Steering torque on a driverless truck goes from a gearmotor to a large ring gear; you are designing the small gear between them. The ring gear has 88 teeth of module 3 at 20 degrees, and the two axes stand 165 mm apart.

Heights count up from the end of the motor's shaft. The ring gear's teeth lie from 2 to 32 mm. The shaft is 19.98 mm in diameter and has a shoulder at 48 mm. It carries a 6 × 6 × 32 mm key with round ends, from 6 to 38 mm, and its end is tapped M6 for a screw and a 25 mm washer.

The gear passes 45 N m continuously and 113 N m at peak, reversing all day at low speed. Steering must not rattle on the shaft. Grease and indoor dust are the surroundings. 300 are needed each year.

The axis distance fixes the tooth count: 2 × 165 / 3 − 88 = 22. The teeth are 34 mm wide and overlap the ring gear by 2 mm at each face, so a small height error costs no contact. They are thinned by 0.2 mm for backlash.

At peak the tooth force is 113 N m / 33 mm = 3.4 kN. On 30 mm of contact that bends the tooth with about 115 MPa, which plain C45 bears. The blank is turned, then hobbed.

A 44 mm hub carries the gear on to 48 mm, the whole length of the shaft up to its shoulder, so the shoulder and the end screw's washer keep it in place lengthwise. The keyway is broached right through. The key's flank sees about 11.3 kN on 26 × 2.5 mm, or 174 MPa.

Above the teeth, an M6 set screw in the hub presses on the shaft a quarter turn from the key and takes up the bore's play of 0.02 mm. It can't hold the gear still on its key: with about 6 kN and a friction of 0.15 on both sides of the shaft, it resists 2 × 0.15 × 6 kN × 10 mm = 18 N m, and the steering reverses with 45 N m or more. So the key itself has to stop the rattle. A keyway 6.03 mm wide would leave it 0.03 mm of play; this one is broached to 6 P9 (5.958 to 5.988 mm), the tight fit for reversing loads, and is drawn at 5.98 mm. The key is fitted to it without play.

The model, in build123d:

```python
"""Pinion."""

import math
from build123d import *

BASE = (Align.CENTER, Align.CENTER, Align.MIN)
FAR = (0, 1, 0)


def span(u0, u1, v0, v1):
    """The corners of a rectangle."""
    return [(u0, v0), (u1, v0), (u1, v1), (u0, v1)]


def pair(v):
    return -v, v


def place(at, way=(0, 0, 1), x=None):
    """Stands a piece at a point, with its z along a direction."""
    return Location(Plane(at, x_dir=x, z_dir=way))


def gear_outline(teeth):
    """Involute teeth of 20 degrees, with the first tooth on +x."""
    pitch = MODULE * teeth / 2
    base, root, tip = pitch * math.cos(math.radians(20)), pitch - 1.25 * MODULE, pitch + MODULE
    involute = lambda r: math.sqrt(max(r * r / base ** 2 - 1, 0)) - math.acos(min(base / r, 1))
    half = lambda r: (math.pi * MODULE / 2 - BACKLASH) / (2 * pitch) + involute(pitch) - involute(r)
    low = max(base, root + 0.3 * MODULE)
    flank = [(r, half(r)) for r in (low, (low + tip) / 2, tip)]
    foot = (root, half(low) + 0.2 * MODULE / root)
    edges = []
    for k in range(teeth):
        at = lambda r, a: Vector(r, 0).rotate(Axis.Z, math.degrees(a) + 360 * k / teeth)
        rising, falling = [at(r, -a) for r, a in flank], [at(r, a) for r, a in flank[::-1]]
        edges += [Edge.make_line(at(root, -foot[1]), rising[0]), Edge.make_three_point_arc(*rising), Edge.make_line(rising[-1], falling[0]),
                  Edge.make_three_point_arc(*falling), Edge.make_line(falling[-1], at(*foot)), Edge.make_line(at(*foot), at(root, 2 * math.pi / teeth - foot[1]))]
    return Face(Wire(edges))


MODULE = 3
PINION_TEETH = 22
BACKLASH = 0.2
PINION_W = 34
PINION_HUB = (44, 14)
PINION_BORE = 20
KEYWAY = (5.98, 2.8)  # width 6 P9: 5.958 to 5.988, with the key fitted to it

top = PINION_W + PINION_HUB[1]
with BuildPart() as pinion:
    with BuildSketch():
        add(gear_outline(PINION_TEETH))
    extrude(amount=PINION_W)
    Cylinder(PINION_HUB[0] / 2, top, align=BASE)
    with BuildSketch():
        Circle(PINION_BORE / 2)
        Polygon(*span(0, PINION_BORE / 2 + KEYWAY[1], *pair(KEYWAY[0] / 2)), align=None)
    extrude(amount=top, mode=Mode.SUBTRACT)
    with Locations(place((0, PINION_HUB[0] / 2, top - PINION_HUB[1] / 2), FAR)):
        Hole(3, PINION_HUB[0] / 2)

result = pinion.part
```
